- Closes the aft end of a flooded buoy's frame, and carries its tail cone and controller housing. Datum: the hull's axis.
- In front: the end of a 100 mm square 316 tube, centred 130 mm below the axis, to be joined permanently.
- Behind: the cone's flat end, with a 236 mm hole on the axis, in which the housing's flange lies. Its inner face is flat out to 208 mm from the axis. Eight M8 screws hold it, on a 340 mm circle, the first 22.5° from horizontal. They reach 12 mm past the cone.
- The housing enters from behind, centred 20 mm above the axis: 150 mm body, 190 mm flange, about 5 kg. Four M6 screws on a 172 mm circle, at top, bottom and sides.
- Worst load: 1 kN across a fin's tip, 528 mm from the axis.
- Sea water, 500 m deep, for years.
- Ten a year.

Everything here meets on two parallel planes, so the part is a flat disc: 12 mm 316 plate, cut by laser, tapped in a jig, welded to the tube and painted. 316 matches the tube and welds to it directly.

The disc is 408 mm across. Its 204 mm radius stays on the flat of the cone and out of the bend beyond 208 mm. The tube's lower corners lie at most 187 mm from the axis, which leaves a land for the weld.

A 152 mm window passes the housing with 1 mm all round. Its lower edge is 56 mm below the axis and the tube begins at 80 mm, so 24 mm remain between them. The lower M6 hole lies in this strip, and leaves 7 mm of plate to the window and 11 mm to the tube for the weld.

The fin's knock twists the joint by 528 N m. Over eight screws at 170 mm that is about 390 N each, plus 125 N of direct side load. Twelve millimetres give the M8 threads one and a half diameters, using the screws' whole reach.

The model, in CadQuery:

```python
"""Tail frame. It lies across the hull: y is up and z runs aft. The origin is on the hull's axis, at half the plate's thickness."""

import math
import cadquery as cq


def sin(degrees):
    return math.sin(math.radians(degrees))


def cos(degrees):
    return math.cos(math.radians(degrees))


def circle_of(count, pitch_circle, first=0, centre=(0, 0)):
    angles = [first + 360 * k / count for k in range(count)]
    return [(centre[0] + pitch_circle / 2 * cos(a), centre[1] + pitch_circle / 2 * sin(a)) for a in angles]


TAIL_SCREWS = circle_of(8, 340, 22.5)
FRAME_T = 12
TAIL_FRAME_R = 204
TUBE_D = 150
CONTROLLER_Z = 20
FLANGE_SCREWS = circle_of(4, 172, centre=(0, CONTROLLER_Z))

result = (
    cq.Workplane("XY")
    .circle(TAIL_FRAME_R)
    .extrude(FRAME_T / 2, both=True)
    .faces(">Z")
    .workplane(origin=(0, 0, 0))
    .pushPoints([(0, CONTROLLER_Z)])
    .hole(TUBE_D + 2)
    .pushPoints(TAIL_SCREWS)
    .hole(8)
    .pushPoints(FLANGE_SCREWS)
    .hole(6)
)
```
